A gripper bolts to a robot's tool flange, and something has to centre it there each time it is changed. That is the whole task of this small part.

Take the flange's face as zero. The flange has a recess of 80 mm H7, 6 mm deep. The gripper's base plate lies on the face, is 12 mm thick, and has a bored hole of 70 mm in its middle. The part should stay in the plate when the gripper comes off. Two oil hoses of 8 mm, out and back, and two 5 mm camera leads come out of the flange's centre and must pass with room to bend. Nothing may stand above the plate.

Six screws and a dowel carry load and torque. Three pieces a year.

Since screws and dowel take the load, this is only a locating ring, and at three a year it is turned from S355 bar.

It has two diameters. The lower one, 79.97 mm, slides into the 80 H7 recess. It is 5 mm deep, 1 mm short of the floor, so the plate always seats on the flange's face and not on the ring. The upper one is 70.06 mm and is pressed into the plate's 70 mm hole, so the ring stays with the gripper. The step between them stops it level with the plate's underside.

The upper part ends at 10 mm, 2 mm below the plate's top. A 50 mm bore with 1 mm chamfers lets hoses and leads through. A 0.8 mm chamfer leads the spigot into the recess.

CAD program (CadQuery, mm):

```python
"""Gripper pilot."""

import cadquery as cq

TOOL_PILOT = 80
TOOL_RECESS = 6
PILOT_SEAT = 70
GRIP_PLATE = (150, 190, 12)


def turned(*profile):
    """A piece turned about z from its half section (diameter, z)."""
    return (
        cq.Workplane("XZ")
        .polyline([(d / 2, z) for d, z in profile])
        .close()
        .revolve(360, (0, 0), (0, 1))
    )


spigot, seat, low, top = TOOL_PILOT - 0.03, PILOT_SEAT + 0.06, 1 - TOOL_RECESS, GRIP_PLATE[2] - 2

result = turned(
    (52, low),
    (spigot - 1.6, low),
    (spigot, low + 0.8),
    (spigot, 0),
    (seat, 0),
    (seat, top - 1),
    (seat - 2, top),
    (52, top),
    (50, top - 1),
    (50, low + 1),
)
```
